This is the rear shell of a tabletop slot machine bank, 50,000 a year, used indoors. Datum: the parting plane with the front, the cabinet's centre line and the table. The front is 206 mm wide and 359 high under an arch of 235 radius, in two pieces that meet 293.5 up, and takes six 2.9 mm screws, 13 long, at 88 either side and 46, 262 and 312 up. The cabinet may reach 115 back. Inside the back wall it holds a 0.5 kg steel bar, 180 x 60 x 6, with holes 82 either side at 100 up; a 36 mm speaker at 322; two AA cells behind a 78 x 33 door at 272, each with a spring 6 long as fitted, between contacts of 0.5 mm sheet with tags 3 wide; and a savings box with screw ears 58 either side at 40, emptied through an equal door at 30. Coins of 31 x 3.2 mm enter that box at 57. A 16 mm lever neck passes the right side 57 back and 119 up, in a collar whose 20 mm spigot enters the same hole. A 29 mm dome stands in the roof on the parting plane. The two rear feet are rubber, 10 across and 1 thick, 90 either side and 101 back.

One ABS moulding does all this, parted at its front rim and drawn straight back, with 2.4 mm walls and 1° of draft outside. A tongue round the rim, broken for 10 mm on each side where the front's two pieces meet, locates the front.

The six screws are only 13 mm long, but the shell is 112 deep. Tubular wells therefore run from the back wall to the rim, so that a screwdriver reaches the heads there.

The cell bay is a pocket in the back wall, with slots in its floor for the contacts' tags. Ledges stop both doors flush. Bosses carry the steel bar and the savings box; a ring seats the speaker behind a grille of 3 mm holes. The coin slot is 33 x 4.2 mm.

The lever's hole is 20.2 mm, which leaves 2.1 round the neck for the collar's spigot, and needs the mould's only side slide. Draft makes the underside climb towards the back, so two level pads are added for the rear feet.

CAD program (CadQuery, mm):

```python
"""Housing."""

import math
import cadquery as cq


def polar(r, angle, about=(0, 0)):
    return about[0] + r * math.cos(math.radians(angle)), about[1] + r * math.sin(math.radians(angle))


def tan(angle):
    return math.tan(math.radians(angle))


WALL = 2.4
DRAFT = 1
FINE = 0.6
PLAY = 0.2
HALF = 103
FASCIA_TOP = 293.5
CROWN = 359
ARCH_R = 235
SHOULDER_R = 12
FOOT_R = 5
BACK = 112
COIN_SLOT = (33, 4.2)
DOME_D = 29
DOME_FOOT = 354.2
PILOT, PILOT_L, CLEAR, BOSS_D, BOSS_H = 2.3, 17, 3.2, 6.4, 8  # for 2.9 thread-forming screws
WELLS = [(x, z) for z in (46, 262, 312) for x in (-88, 88)]
SOLE = 0.5
FOOT_T = 1
FEET_X = (-90, 90)
DOOR = (78, 33)
DOOR_T = 1.8
CELL_DOOR_Z = 272
SAVINGS_DOOR_Z = 30
SAVINGS_SLOT_Z = 57
BOX_WALL = 2
SAVINGS_EARS = [(-58, 40), (58, 40)]
CELL_L = 50.3
CELL_PITCH = 15
BAY_DEEP = 15.5
CONTACT_T = 0.5
TAG = (3, 7)
SPEAKER_Z = 322
BALLAST_T = 6
BALLAST_Z = 100
BALLAST_BOSSES = (-82, 82)
AXLE = (57, 119)
NECK_D = 16
CELL_SPRING = 0.5, 5.8, 4, 10, 6
SPEAKER_D = 36  # outside diameter
INSIDE = BACK - WALL
BAY_L, BAY_FLOOR = CELL_L + CELL_SPRING[4] + 2 * CONTACT_T, BACK - DOOR_T - BAY_DEEP
TAGS = [(way * (BAY_L - CONTACT_T) / 2, CELL_DOOR_Z + up * CELL_PITCH / 2) for way in (-1, 1) for up in (1, -1)]
BALLAST_HOLES = [(x, BALLAST_Z) for x in BALLAST_BOSSES]
CENTRE = [(0, 0)]


def front(y):
    """The plane at y that faces the player; its coordinates are x and z."""
    return cq.Workplane("XZ", origin=(0, y, 0))


def level(z):
    return cq.Workplane("XY", origin=(0, 0, z))


def post(plane, places, d, length, draft=FINE):
    """Round posts that stand on the plane and narrow to d at their far end."""
    root = d / 2 + abs(length) * tan(draft)
    return plane.pushPoints(places).circle(root).extrude(length, taper=draft)


def hole(plane, places, d, length):
    return post(plane, places, d, length, 0)


def screw_bosses(body, places, root, end):
    """Bosses along y, with pilot holes from their end."""
    deep = min(abs(end - root) - 0.3, PILOT_L)
    pilots = post(front(end), places, PILOT - 2 * deep * tan(FINE), math.copysign(deep, end - root))
    return body.union(post(front(root), places, BOSS_D, root - end)).cut(pilots)


def outline(inset):
    """The cabinet seen from the front."""
    side, shoulder = HALF - inset, CROWN - ARCH_R + math.sqrt((ARCH_R - inset) ** 2 - (HALF - inset) ** 2)
    return (
        cq.Sketch()
        .segment((-side, shoulder), (-side, SOLE + inset))
        .segment((-side, SOLE + inset), (side, SOLE + inset))
        .segment((side, SOLE + inset), (side, shoulder))
        .arc((side, shoulder), (0, CROWN - inset), (-side, shoulder))
        .assemble()
        .vertices(">Y")
        .fillet(SHOULDER_R - inset)
        .reset()
        .vertices("<Y")
        .fillet(FOOT_R - inset)
        .reset()
    )


def shell(inset, depth, r):
    """The outline drawn from the parting to y = depth, with its far edge rounded."""
    far = outline(inset + depth * tan(DRAFT)).moved(cq.Location(cq.Vector(0, 0, -depth)))
    return front(0).placeSketch(outline(inset), far).loft(ruled=True).faces(">Y").edges().fillet(r)


def lip():
    """The housing's tongue."""
    return (
        front(0).placeSketch(outline(WALL / 2 + 0.15)).extrude(2)
        .cut(front(0).placeSketch(outline(WALL)).extrude(2))
        .cut(front(0).center(0, FASCIA_TOP).rect(2 * HALF, 10).extrude(2))
    )


def cell_bay(grow):
    deep = BAY_DEEP + grow
    wider = 2 * (grow + deep * tan(FINE))
    return (
        front(BAY_FLOOR + BAY_DEEP)
        .center(0, CELL_DOOR_Z)
        .rect(BAY_L + wider, 2 * CELL_PITCH + wider)
        .extrude(deep, taper=FINE)
    )


def housing_room():
    return (
        shell(WALL, INSIDE, 0.5)
        .cut(post(front(INSIDE), WELLS, 10.6, INSIDE, DRAFT))
        .cut(cell_bay(BOX_WALL))
    )


housing = (
    shell(0, BACK, 2.8)
    .cut(housing_room())
    .union(lip())
    .cut(post(front(BACK), WELLS, 6.8, INSIDE, DRAFT))
    .cut(hole(front(0), WELLS, CLEAR, -WALL))
)

for x in FEET_X:  # seats of the rear feet take up the draft of the floor
    corners = [(x - 6.5, 20), (x + 6.5, 20), (x + 5.5, BACK - 4), (x - 5.5, BACK - 4)]
    housing = housing.union(level(FOOT_T).polyline(corners).close().extrude(2))

for z in CELL_DOOR_Z, SAVINGS_DOOR_Z:
    housing = housing.cut(front(BACK).center(0, z).rect(*DOOR).extrude(WALL))
    ledges = [(0, z + way * (DOOR[1] / 2 + 0.2)) for way in (-1, 1)]  # ledges that the door lies on
    housing = housing.union(front(BACK - DOOR_T).pushPoints(ledges).rect(DOOR[0] - 8, 3).extrude(2.4))

housing = housing.union(cell_bay(BOX_WALL)).cut(cell_bay(0))

# the contacts' tags pass the floor
tag_slots = [(x - math.copysign(0.25, x), z) for x, z in TAGS]
housing = housing.cut(front(BAY_FLOOR).pushPoints(tag_slots).rect(1, TAG[0] + PLAY).extrude(BOX_WALL))

housing = housing.cut(
    front(BACK).center(0, SAVINGS_SLOT_Z).rect(*COIN_SLOT).extrude(WALL).edges("|Y").fillet(1)
)
housing = screw_bosses(housing, SAVINGS_EARS, INSIDE + 0.6, INSIDE - BOSS_H)
housing = screw_bosses(housing, BALLAST_HOLES, INSIDE + 1, INSIDE - BALLAST_T + 0.1)

# speaker seat and grille
grille = [polar(4.5 * ring, k * 60 / max(ring, 1), (0, SPEAKER_Z)) for ring in range(4) for k in range(6 * ring or 1)]
housing = (
    housing.union(post(front(INSIDE), [(0, SPEAKER_Z)], SPEAKER_D + 3.2, 3, 0))
    .cut(hole(front(INSIDE - 1), [(0, SPEAKER_Z)], SPEAKER_D + PLAY, 2))
    .cut(hole(front(INSIDE), [(0, SPEAKER_Z)], SPEAKER_D - 4.8, 1))
    .cut(hole(front(BACK), grille, 3, WALL))
    .cut(hole(level(DOME_FOOT), CENTRE, DOME_D + 0.4, 10))
    .cut(hole(cq.Workplane("YZ", origin=(HALF - 5, 0, 0)), [AXLE], NECK_D + 4.2, 6))
)

result = housing
```
